When a patrol robot reverses, an ultrasonic sensor has to see what is behind it, past its own rear bumper.

Heights are from the ground, x is measured forward from the drive axle.
- The sensor has an M18 body, a 26 mm front flange and a nut 24 mm across flats. It weighs 25 g and looks straight back on the robot's centre line.
- Its lobe opens 15 degrees up and down, and 30 degrees to each side. Nothing may stand in it.
- The bumper's lower edge is at 182 mm, x -672.
- The aluminium floor above has its underside at 223 mm and ends at x -580.
- Nothing may hang lower than 110 mm.
- It should survive a 20 N push at the sensor, spray and grass.
- 120 a year.

The sensor must look beneath the bumper yet stay above 110 mm. I put its axis at 140 mm, with the mounting face at x -574. The bumper's edge is then 42 mm higher and 98 mm behind, at 23 degrees. At the sides of the lobe the distance grows to 113 mm and the angle falls to 20. Both stay clear of the 15 degree lobe.

An L from 2 mm 5052-H32, laser cut and bent once, does the job. Its 24 mm foot is welded under the floor. The leg is 36 mm wide, more than the nut's 28 mm over corners, and ends 16 mm below the axis, at 124 mm. The hole is 18.5 mm.

A 20 N push bends the leg near the top with about 1.6 N m. The section modulus is 36 × 2² / 6 = 24 mm³, so the stress is about 68 MPa, below the roughly 90 MPa at which even annealed 5052 typically yields.

The model, in build123d:

```python
"""Sonar bracket. Hangs under the tail, so that the sonar's lobe, 15 degrees up, passes beneath the fascia, which begins at 20.

x is measured forward from the drive axle; z = 0 is the floor's underside, 223 above the ground.
"""

from build123d import *

REAR_SONAR_X, REAR_SONAR_Z, BRACKET_T = -574, 140, 2
FLOOR_Z = 223
CUT = Mode.SUBTRACT
LOW = (Align.CENTER, Align.CENTER, Align.MIN)
MIDDLE = ((0, 0),)
ACROSS = Plane.XZ  # sketches in x and z; its normal points to the right, -y
AHEAD = Plane.YZ  # sketches in y and z; its normal points forward


def rod(d, z0, z1, at=MIDDLE, plane=Plane.XY, mode=Mode.ADD):
    with Locations(*[plane.location * Pos(x, y, min(z0, z1)) for x, y in at]):
        Cylinder(d / 2, abs(z1 - z0), align=LOW, mode=mode)


def bore(d, z0, z1, at=MIDDLE, plane=Plane.XY):
    rod(d, z0, z1, at, plane, CUT)


def outline(points, radius=0, plane=Plane.XY, inset=0):
    """A polygon with rounded corners; a third number on a point is that corner's own radius."""
    flat = [p[:2] for p in points]
    if sum(a[0] * b[1] - b[0] * a[1] for a, b in zip(flat, flat[1:] + flat[:1])) < 0:
        flat.reverse()
    with BuildSketch(plane) as s:
        Polygon(*flat, align=None)
        for r in sorted({p[2] if len(p) > 2 else radius for p in points} - {0}):
            fillet([s.vertices().sort_by_distance((*p[:2], 0))[0] for p in points if (p[2] if len(p) > 2 else radius) == r], r)
        if inset:
            offset(amount=-inset)
    return s.sketch


def folded(points, t, radius, z0, z1, plane=Plane.XY):
    """Sheet of thickness t to the left of a line of points, bent at the given inner radius."""
    line = [Vector(*p) for p in points]
    ways = [(b - a).normalized() for a, b in zip(line, line[1:])]
    right, left = [], []
    for p, a, b in zip(line, ways[:1] + ways, ways + ways[-1:]):
        turn, q = a.cross(b).Z, p + Vector(-a.Y - b.Y, a.X + b.X) * (t / (1 + a.dot(b)))
        right.append((p.X, p.Y, radius + t * (turn > 0) if abs(turn) > 0.01 else 0))
        left.append((q.X, q.Y, radius + t * (turn < 0) if abs(turn) > 0.01 else 0))
    extrude(outline(right + left[::-1], plane=plane.offset(z0)), z1 - z0, dir=plane.z_dir)


height = REAR_SONAR_Z - FLOOR_Z
with BuildPart() as p:
    folded([(REAR_SONAR_X + 24, 0), (REAR_SONAR_X, 0), (REAR_SONAR_X, height - 16)], BRACKET_T, BRACKET_T, -18, 18, ACROSS)
    bore(18.5, REAR_SONAR_X, REAR_SONAR_X + BRACKET_T, [(0, height)], AHEAD)

result = p.part
```
